Design the cover of a desktop effect, 400 a year, for indoor use; it drops between a base's two cheeks, 250 mm apart, 146 mm deep and rising at 30° from 31 mm at the front to 79 mm, and carries every control and socket. From the middle of the base's front edge and its floor (flat for 246 mm), M3 screws come up at x = ±95, y = 11.5 and 134.5; the rear takes eight 9.5 mm jack bushes 25 mm apart, centred, and an 8 mm inlet at x = 110, all at z = 28, and an M3 stud at x = 0, z = 51; the top takes 8 mm socket collars at x = −117.5, y = 116 and 133, beside a 216 × 40 mm spring unit. The 30° panel takes M7 potentiometers on eight columns 31.5 mm apart, centred (second, third, fifth and seventh in the outer rows, the others in the middle row), rows 25 mm apart with the middle one 40.5 mm above the front fold, and 3 mm lamps at (−86.25, 86), (−78.75, 86), (−71.25, 86) and (47.25, 71.5); any control may be pushed with 100 N.

One strip of sheet can form front, panel, top, rear and two flanges with five parallel folds. Aluminium 5052-H32 is laser cut with all its holes, folded to a 2 mm inside radius and powder coated.

The push on an outer control sets the thickness. The panel spans 94.3 mm between folds, so the moment is 100 × 40.5 × 53.8 / 94.3 = 2,310 N·mm. A strip 61 mm wide, less the hole, gives about 116 MPa at 1.5 mm, against a yield of about 160. At 1 mm it would be 260. The upper fold can give, which may raise the stress, so the push must be tried on the first unit.

The cover is 248.5 mm wide, 0.75 mm clear of each cheek, and lies 2 mm inside their outline. Its flanges are 15 mm deep and narrow to 246 mm to miss the base's folds. They have 4.2 mm holes for pressed-in M3 nuts, because 1.5 mm of aluminium holds only three threads.

Holes allow for the coat: 7.8 mm for M7, 3.4 for the lamps, 10 for the jacks, 8.4 for inlet and collars. The 4.2 mm holes and the stud's 3 mm hole are masked, as pressed-in nuts and studs need bare metal.

CAD program (FreeCAD, mm):

```python
"""Shell. z = 0 is the table, 7 mm below the base's floor: 5 of feet and 2 of sheet."""

from math import cos, radians, sin, tan
import FreeCAD as App
import Part
from FreeCAD import Vector

DEPTH = 146
HEIGHT = 81
FRONT = 33
SLOPE = 30
BASE_T = 2
SHELL_T = 1.5
BEND_R = 2
INSET, SHELL_W = 2, 248.5  # the shell lies back from the edges of the cheeks
FLANGE, FLANGE_W = 15, 246  # return flanges, narrower to clear the base's bends
FOOT_H = 5
SCREWS = [(x, y) for x in (-95, 95) for y in (11.5, DEPTH - 11.5)]
CLINCH_HOLE = 4.2
STUD_HOLE = 3
FLOOR_Z, DECK_Z, REAR_Y = FOOT_H + BASE_T, FOOT_H + HEIGHT - INSET, DEPTH - INSET
LIP_Z = FOOT_H + FRONT - INSET * tan(radians(SLOPE))
SLOPE_L = (DECK_Z - LIP_Z) / sin(radians(SLOPE))
DECK_Y = INSET + SLOPE_L * cos(radians(SLOPE))
PANEL = App.Placement(Vector(0, INSET, LIP_Z),
                      App.Rotation(Vector(1, 0, 0), SLOPE))  # outer face of the slope, y runs up it
REAR = App.Placement(Vector(0, REAR_Y, 0),
                     App.Rotation(Vector(-1, 0, 0), Vector(0, 0, 1),
                                  Vector(0, 1, 0)))  # outer face of the rear wall, as seen from behind
COLUMN = 31.5
ROW = 25
MIDDLE_ROW = 40.5
GRID = {"gain": (0, 0), "mode": (1, 1), "cutoff": (2, 1), "resonance": (3, 0), "reverb mix": (6, 1),
        "filter mix": (6, -1), "level": (7, 0), "mode depth": (1, -1), "cutoff depth": (2, -1),
        "speed": (4, 1), "waveform": (4, -1), "send": (5, 0)}
POTS = {name: ((column - 3.5) * COLUMN, MIDDLE_ROW + row * ROW) for name, (column, row) in GRID.items()}
LEDS = [(POTS["mode"][0] + k * 7.5, 86) for k in (-1, 0, 1)] + [(POTS["send"][0], 71.5)]
POT_HOLE = 7.8
LED_HOLE = 3.4
JACK_NAMES = ["IN", "CV_MODE", "CV_CUTOFF", "CV_SPEED", "LFO_OUT", "CV_REVERB", "CV_FILTER", "OUT"]
JACKS = {name: (k - 3.5) * 25 for k, name in enumerate(JACK_NAMES)}
JACK_Z = 35
JACK_HOLE = 10
INLET_X, INLET_HOLE, STUD_Z = 110, 8.4, 58
PHONO_X, PHONO_Y, PHONO_HOLE = -117.5, (116, 133), 8.4  # the spring unit's two sockets


def shell_outline():
    return [(INSET, FLOOR_Z), (INSET, LIP_Z), (DECK_Y, DECK_Z), (REAR_Y, DECK_Z), (REAR_Y, FLOOR_Z)]


def rounded_prism(profile, radius):
    prism = profile.extrude(Vector(SHELL_W, 0, 0))
    return prism.makeFillet(radius, [e for e in prism.Edges if e.BoundBox.XLength > SHELL_W / 2])


# a bent tube, open at both cheeks
points = [Vector(-SHELL_W / 2, y, z) for y, z in shell_outline()]
profile = Part.Face(Part.makePolygon(points + points[:1]))
shell = rounded_prism(profile, BEND_R + SHELL_T).cut(
    rounded_prism(profile.makeOffset2D(-SHELL_T), BEND_R))

# open the floor between the return flanges
shell = shell.cut(Part.makeBox(SHELL_W, DEPTH - 2 * (INSET + FLANGE), BEND_R + SHELL_T,
                               Vector(-SHELL_W / 2, INSET + FLANGE, FLOOR_Z)))

# narrow the flanges
for x in (-FLANGE_W / 2 - 10, FLANGE_W / 2):
    shell = shell.cut(Part.makeBox(10, DEPTH, 10, Vector(x, 0, FLOOR_Z + BEND_R + SHELL_T - 10)))

holes = []
for face, d, places in ((PANEL, POT_HOLE, list(POTS.values())), (PANEL, LED_HOLE, LEDS),
                        (App.Placement(Vector(0, 0, DECK_Z), App.Rotation()), PHONO_HOLE,
                         [(PHONO_X, y) for y in PHONO_Y]),
                        (REAR, JACK_HOLE, [(-x, JACK_Z) for x in JACKS.values()]),
                        (REAR, INLET_HOLE, [(-INLET_X, JACK_Z)]), (REAR, STUD_HOLE, [(0, STUD_Z)]),
                        (App.Placement(Vector(0, 0, FLOOR_Z + SHELL_T), App.Rotation()), CLINCH_HOLE, SCREWS)):
    inward = face.Rotation.multVec(Vector(0, 0, -1))
    for x, y in places:
        holes.append(Part.makeCylinder(d / 2, SHELL_T + 1, face.multVec(Vector(x, y, 0)), inward))
shell = shell.cut(holes)

result = shell
Part.show(result)
```
